- Holds a wheel gearmotor and the bearing of its bevel pinion, their axis parallel to a drive plate. Four a year.
- Datum: z is the motor's axis, z = 0 the face toward the pinion.
- Bearing 15 x 21 x 4, flush with z = 0. The pinion's 15 mm hub runs through it.
- Motor face at z = 19: 36 mm body, 22 mm pilot 2.5 long, four M3 threads on a 28 mm circle at 45 degrees. Screws enter from z = 0.
- An M5 set screw in the hub at z = 8.5 must be reached from -y.
- Drive plate, 3 mm thick, lies on x = 22: two 3 x 10 dowels at y = 0, z = 3.5 and 15.5, which must stay in the mount, and two M4 screws at y = ±5.5, z = 9.5.
- Load: 274 N along y at the pinion's teeth, 10.1 mm from the nearer dowel on the pinion's side.
- Dust, jolts.

The pinion's place depends on this piece, so it is milled from 6061 in two set-ups, and the edge holes are drilled, reamed and tapped in a jig.

The block fills the 19 mm from the bearing's outer face to the motor. A through bore of 18.5 mm leaves a 1.25 mm shoulder behind the bearing's outer ring and clears the 15 mm hub. At the other end a 22.1 mm recess, 3 deep, centres the motor's pilot. The outline is 36 mm across, like the motor, with a flat edge toward the plate.

The dowel holes are 2.98 mm, so the dowels stay in the mount when it comes off the plate. If the screws held nothing by friction, the nearer dowel would carry 274 x (1 + 10.1/12) = 505 N. On 3 x 7 mm that is 24 MPa, well inside what the alloy stands.

A 6 mm hole from -y lets the hexagon key reach the set screw after assembly.

CAD program (build123d, mm):

```python
"""Motor mount. The motor's axis is z, with the pinion's bearing at z = 0; the edge at +x is dowelled and screwed to the inner drive plate."""

import math
from build123d import *

PLATE = 3
CLEAR = {3: 3.4, 4: 4.5, 5: 5.5, 6: 6.6}
PITCH = {3: 0.5, 4: 0.7, 5: 0.8, 6: 1, 8: 1.25, 10: 1.5}
LEAD_IN = 0.4
PLAY = 0.1
PINION_BEARING = (15, 21, 4, 21, 0)
SEAT_PRESS = 0.01
PINION_SEAT = PINION_BEARING[1] - SEAT_PRESS
MOTOR_D = 36
MOTOR_BOSS = 22
MOTOR_PCD = 28
MOTOR_FACE, MOTOR_OFFSET, MOUNT_T, MOUNT_BORE, MOUNT_PILOT = 46, 22, 19, 18.5, 3
MOUNT_SCREWS = (-5.5, 5.5)
MOUNT_THREAD = 9.2
DOWEL, DOWEL_L, DOWEL_FIT, MOUNT_DOWELS, KEY_WAY = 3, 10, 0.02, (-6, 6), 6  # the dowels are tight in the mount and slide into the plate
SET_SCREW_AT = 35.5
UP = (Align.CENTER, Align.CENTER, Align.MIN)
CUT = Mode.SUBTRACT


def polar(r, degrees):
    return (r * math.cos(math.radians(degrees)), r * math.sin(math.radians(degrees)))


def across(axis, level):
    return {"X": Plane.YZ.offset(level), "Y": Plane.XZ.offset(-level), "Z": Plane.XY.offset(level)}[axis]


def prism(sketch, axis, ends, mode=Mode.ADD):
    """The sketch, extruded along the axis from one end to the other."""
    way = {"X": (1, 0, 0), "Y": (0, 1, 0), "Z": (0, 0, 1)}[axis]
    extrude(across(axis, min(ends)) * sketch, amount=abs(ends[1] - ends[0]), dir=way, mode=mode)


def boss(d, axis, points, ends, mode=Mode.ADD):
    with BuildSketch() as rounds:
        with Locations(*points):
            Circle(d / 2)
    prism(rounds.sketch, axis, ends, mode)


def holes(d, axis, points, ends, lead=0):
    """Round holes, with a lead-in at both mouths if lead is given."""
    boss(d, axis, points, ends, CUT)
    for level, inward in ((min(ends), 1), (max(ends), -1)) if lead else ():
        countersink(d, axis, points, level, inward, lead)


def countersink(d, axis, points, level, inward, lead=LEAD_IN):
    into = inward * (-1 if axis == "Y" else 1)
    with Locations(*[across(axis, level).location * Pos(u, v) * Rot(0 if into > 0 else 180, 0, 0) for u, v in points]):
        Cone(d / 2 + lead, d / 2, lead, align=UP, mode=CUT)


def blind_hole(d, axis, points, level, inward, depth, core=None, beyond=0):
    """Drilled holes with the drill's point; under a reamer or tap a smaller core goes on beyond them."""
    core, into = core or d, inward * (-1 if axis == "Y" else 1)
    with Locations(*[across(axis, level).location * Pos(u, v) * Rot(0 if into > 0 else 180, 0, 0) for u, v in points]):
        Cylinder(d / 2, depth, align=UP, mode=CUT)
        Cylinder(core / 2, depth + beyond, align=UP, mode=CUT)
        with Locations((0, 0, depth + beyond)):
            Cone(core / 2, 0, 0.3 * core, align=UP, mode=CUT)


def blind_thread(m, axis, points, level, inward, depth):
    """Tapped holes, drilled two pitches deeper."""
    blind_hole(m, axis, points, level, inward, depth, m - PITCH[m], 2 * PITCH[m])


def outline(*corners):
    """A polygon; a corner with a third figure is rounded to that radius."""
    with BuildSketch() as shape:
        area = sum(a[0] * b[1] - b[0] * a[1] for a, b in zip(corners, corners[1:] + corners[:1]))
        Polygon(*[c[:2] for c in (corners if area > 0 else corners[::-1])], align=None)
        for c in corners:
            if len(c) > 2:
                fillet(shape.vertices().sort_by_distance((c[0], c[1], 0))[0], c[2])
    return shape.sketch


MOTOR_SCREWS = [polar(MOTOR_PCD / 2, 45 + 90 * k) for k in range(4)]
DOWEL_HOLE = DOWEL_L - PLATE + 1

r = MOTOR_D / 2
with BuildPart() as mount:
    prism(outline((-r, -r, 12), (MOTOR_OFFSET, -r, 3), (MOTOR_OFFSET, r, 3), (-r, r, 12)), "Z", (0, MOUNT_T))
    holes(MOUNT_BORE, "Z", [(0, 0)], (0, MOUNT_T))
    holes(PINION_SEAT, "Z", [(0, 0)], (0, PINION_BEARING[2]))
    countersink(PINION_SEAT, "Z", [(0, 0)], 0, 1, 0.3)
    holes(MOTOR_BOSS + PLAY, "Z", [(0, 0)], (MOUNT_T - MOUNT_PILOT, MOUNT_T))
    holes(CLEAR[3], "Z", MOTOR_SCREWS, (0, MOUNT_T))
    holes(KEY_WAY, "Y", [(0, SET_SCREW_AT - MOTOR_FACE + MOUNT_T)], (-r, 0))  # for the pinion's set screw
    blind_thread(4, "X", [(v, MOUNT_T / 2) for v in MOUNT_SCREWS], MOTOR_OFFSET, -1, MOUNT_THREAD)
    blind_hole(DOWEL - DOWEL_FIT, "X", [(0, MOUNT_T / 2 + u) for u in MOUNT_DOWELS], MOTOR_OFFSET, -1, DOWEL_HOLE, DOWEL - 0.2, 0.5)

result = mount.part
```
